The lock of a cabinet's left door turns this part behind the right door's lip, which holds the left door shut; the right door is held by two latches of its own.

Measured from the lock's axis and the shoulder that the part sits on:
- Drive: a 7 mm square, 2.8 long, with an M4 screw and a 12 mm washer on its end.
- Turns 90 degrees, from hanging down to pointing at the lip.
- The lip begins 20.5 mm from the axis and is flat to 31.5. Its back lies 1 mm in front of the shoulder, but may stand up to 1 mm behind it when the doors are not pressed home.
- At least 8 mm of overlap on the lip; hanging down, it must clear the lip.
- Pull on the locked door: 100 N.
- 1,000 a year, indoors, no paint on the drive.

A flat lever is enough: 15 mm wide, reaching 40 mm from the axis. Turned, it covers the whole lip; hanging, it is 13 mm clear of it.

The square hole is 7.2, for play on the drive, and makes the weakest section. Less the lead-in beside it, that section has a modulus of about 9.5 mm³. With the pull at the far end of the lip's flat, 28 mm from the hole's edge, the stress is 100 × 28 / 9.5 = 295 MPa. That rules out S235, so the cam is 3 mm S355, which yields at 355. The thickness also exceeds the 2.8 mm drive, so that the washer clamps the cam and not the square.

One long edge has a lead-in, 3 wide at 20 degrees. It rises 1.1 mm at that edge, but alone it does not draw in a lip that stands 1 mm behind the shoulder. The cam's round end meets the lip first, when the cam has turned 24 degrees, at a point 6.9 mm from the cam's centre line. There this lead-in has risen only (6.87 - 4.5) × tan 20° = 0.86 mm, so the cam would strike the lip's edge, 0.14 mm deep, and stop. A second lead-in, also 3 wide at 20 degrees, therefore crosses the round end, turned 24 degrees from the first. It lies along the lip's edge as they meet, and has risen 3 × tan 20° = 1.09 mm there, so the lip passes onto it with 0.09 mm to spare. It takes metal only beyond 33 mm from the axis, which leaves the lip's flat fully covered and the section at the hole untouched.

The blank is laser-cut, and the two lead-ins are ground. Blackening adds next to nothing to the square hole, where paint would jam it.

The part in CadQuery (millimetres):

```python
"""Cam."""

import cadquery as cq

SQUARE = 7
CAM_T, CAM_W, CAM_REACH = 3, 15, 40
RAMP_W, RAMP = 3, 20  # lead-in on the cam's edge, and another across its round end
END_Y, END_TURN = CAM_W / 2 - CAM_REACH, 24  # the round end's centre, and the cam's turn when that end meets the lip

ramp = (
    cq.Workplane("XY")
    .box(2 * RAMP_W + 1, 3 * CAM_REACH, CAM_T)
    .translate((0, 0, -CAM_T / 2))
    .rotate((0, 0, 0), (0, 1, 0), RAMP)
    .translate((RAMP_W - CAM_W / 2, 0, 0))
)

cam = (
    cq.Workplane("XY")
    .moveTo(0, (CAM_W / 2 - CAM_REACH) / 2)
    .slot2D(CAM_REACH + CAM_W / 2, CAM_W, 90)
    .moveTo(0, 0)
    .rect(SQUARE + 0.2, SQUARE + 0.2)
    .extrude(CAM_T)
    .cut(ramp)
    .cut(ramp.rotate((0, END_Y, 0), (0, END_Y, 1), END_TURN))
)

result = cam
```
